Supply wires cross a running belt drive in a robot's forearm and must never touch it. Datum: the casting's seam at the driven pulley's axis, z outward. The motor pulley's axis is 95 mm away.
- Both pulleys are 30 mm across and end below z = 11.7. The belt's two runs lie 12.5 mm either side of the centre line.
- Wires come out of a tube at each axis. At the driven pulley the tube is 10 mm outside, 8 mm inside, ends at z = 12 and turns with the wrist. At the motor it has a 14 mm collar from z = 13.7 to 14.9 and shifts 0.45 mm when the belt is tensioned.
- Between them the wires need a firm place for a stick-on coupling, 14 × 16 mm.
- The casting has two M3 threads on the centre line, 42 and 53 mm from the driven pulley, for M3 × 16 screws.
- Wires weigh little. 50 a year.

The casting's two threads lie between the belt's runs, so the part is a deck on one post. The post is 14 × 20 mm and leaves 5.5 mm to each run. Two M3 screws, 11 mm apart, stop it from turning. Their heads sit in the post at z = 11, so 5 mm of thread reaches the casting.

The deck is 18 mm wide and 2.5 mm thick, with its underside at z = 12.7. That is 1 mm above the pulleys and 0.7 mm above the turning tube. The coupling fits on its width.

On a plain deck only the coupling would hold the wires, so a slack one could slip over the deck's edge, and a belt run passes only 3.5 mm further out. A cable tie 2.5 mm wide therefore holds them down, with its head on top. Its two slots are each 3 mm along the deck and 1.5 mm across. Their centres lie 10 mm apart across the centre line and 26 mm from the driven pulley's axis. There the tie passes under the deck 9.5 mm from the pulley and more than 6 mm from each run.

At the driven end a hole of 8 mm carries on the tube's bore, with edges rounded by 1 mm, since the wires bend there. At the motor end a 16 mm eye stands round the collar. It leaves 1 mm all round, and still 0.5 mm when the motor is shifted.

PA12 is kind to wire insulation. Sintering makes deck and post in one piece without a mould.

The model, in CadQuery:

```python
"""Cable bridge. Stands between the belt's runs and keeps the wires off belt and pulleys. It touches neither tube; z = 0 is its foot."""

import cadquery as cq

M3_CLEAR = 3.4
M3_HEAD_ROOM = 6
TUBE_BORE = 8
BELT_CENTRES = 95
COVER_SEAM = 60
BRIDGE_Y = 72.7
BRIDGE_T = 2.5
BRIDGE_W = 18
BRIDGE_POST = (14, 20)
BRIDGE_PITCH = 11
BRIDGE_GRIP = 11
BRIDGE_HOLE_D, BRIDGE_EYE_D = 16, 21  # round the collar of the motor's tube
BRIDGE_TIE_SLOT, BRIDGE_TIE_PITCH, BRIDGE_TIE_AT = (1.5, 3), 10, 26  # for a cable tie 2.5 wide; the last is its distance from the driven pulley's axis
BRIDGE_SCREWS = [(0, (side * BRIDGE_PITCH - BELT_CENTRES) / 2) for side in (1, -1)]  # on the casting's seam; the motor pulley lies toward -y

deck = BRIDGE_Y - COVER_SEAM
post = (
    cq.Workplane("XY", origin=(0, -BELT_CENTRES / 2, 0))
    .box(*BRIDGE_POST, deck, centered=(True, True, False))
    .edges("|Z")
    .fillet(3)
)
bridge = (
    cq.Workplane("XY", origin=(0, 0, deck))
    .pushPoints([(0, -BELT_CENTRES / 2)])
    .slot2D(BELT_CENTRES + BRIDGE_W, BRIDGE_W, 90)
    .extrude(BRIDGE_T)
    .pushPoints([(0, -BELT_CENTRES)])
    .circle(BRIDGE_EYE_D / 2)
    .extrude(BRIDGE_T)
    .pushPoints([(0, 0)])
    .circle(TUBE_BORE / 2)
    .cutBlind(BRIDGE_T)
    .edges(cq.selectors.RadiusNthSelector(0))
    .fillet(1)
    .union(post)
)
bridge = (
    bridge.copyWorkplane(cq.Workplane("XY", origin=(0, 0, deck + BRIDGE_T)))
    .pushPoints([(0, -BELT_CENTRES)])
    .circle(BRIDGE_HOLE_D / 2)
    .cutBlind(-BRIDGE_T)
    .pushPoints(BRIDGE_SCREWS)
    .cboreHole(M3_CLEAR, M3_HEAD_ROOM + 0.2, deck + BRIDGE_T - BRIDGE_GRIP)
    # the tie keeps slack wires from slipping over the deck's edge
    .pushPoints([(side * BRIDGE_TIE_PITCH / 2, -BRIDGE_TIE_AT) for side in (1, -1)])
    .rect(*BRIDGE_TIE_SLOT)
    .cutBlind(-BRIDGE_T)
)

result = bridge
```
